A 4 mm plain steel rod turns in holes in a toy car's two side rails and must not wander sideways. Design the stop that sits on the rod outside each rail.

Along the rod, from the rail's outer face: the stop begins at 0.5 mm, which is the float we want, and the wheel hub begins at 13 mm. The rail hole is 4.3 mm across. The stop turns with the rod, at 200 rpm or more, and rubs on the rail with a trace of oil. With the car stood on its side it may have to hold the body's weight, 2.5 N.

The rod has no flat, groove or shoulder. A child sets the stop with a simple hand tool and may need to move it again. There are four on each car, 40,000 a year.

Since the rod is plain and the stop must be movable, it has to clamp anywhere. I use a ring with one radial M2 screw that bears on the rod.

The bore is 4.2 mm, so it slides on by hand. An outside diameter of 8 mm gives a 1.9 mm wall, nearly five turns of M2 thread, and a face that overlaps the 4.3 mm rail hole all round. It is 6 mm long, with the screw at mid-length, which leaves 6.5 mm of free rod before the wheel hub.

All four rims have a 0.3 mm chamfer, so the ring starts easily on the rod and no sharp edge scrapes the rail.

Free-cutting steel holds so short a thread better than plastic would, and turns quickly from bar: drill, chamfer, part off, then cross-drill and tap in a jig. Zinc plating keeps it from rusting.

The part in build123d (millimetres):

```python
"""Collar. The rod runs along z and the screw points to +x; z = 0 is the ring's mid-length, 3.5 mm out from the rail's outer face."""

from build123d import *

COLLAR_D, COLLAR_LENGTH, COLLAR_BORE, COLLAR_CHAMFER = 8, 6, 4.2, 0.3
COLLAR_THREAD = 2

with BuildPart() as collar:
    Cylinder(COLLAR_D / 2, COLLAR_LENGTH)
    Hole(COLLAR_BORE / 2)
    chamfer(collar.edges().filter_by(GeomType.CIRCLE), COLLAR_CHAMFER)
    with BuildSketch(Plane.YZ):
        Circle(COLLAR_THREAD / 2)
    extrude(amount=COLLAR_D, mode=Mode.SUBTRACT)

result = collar.part
```
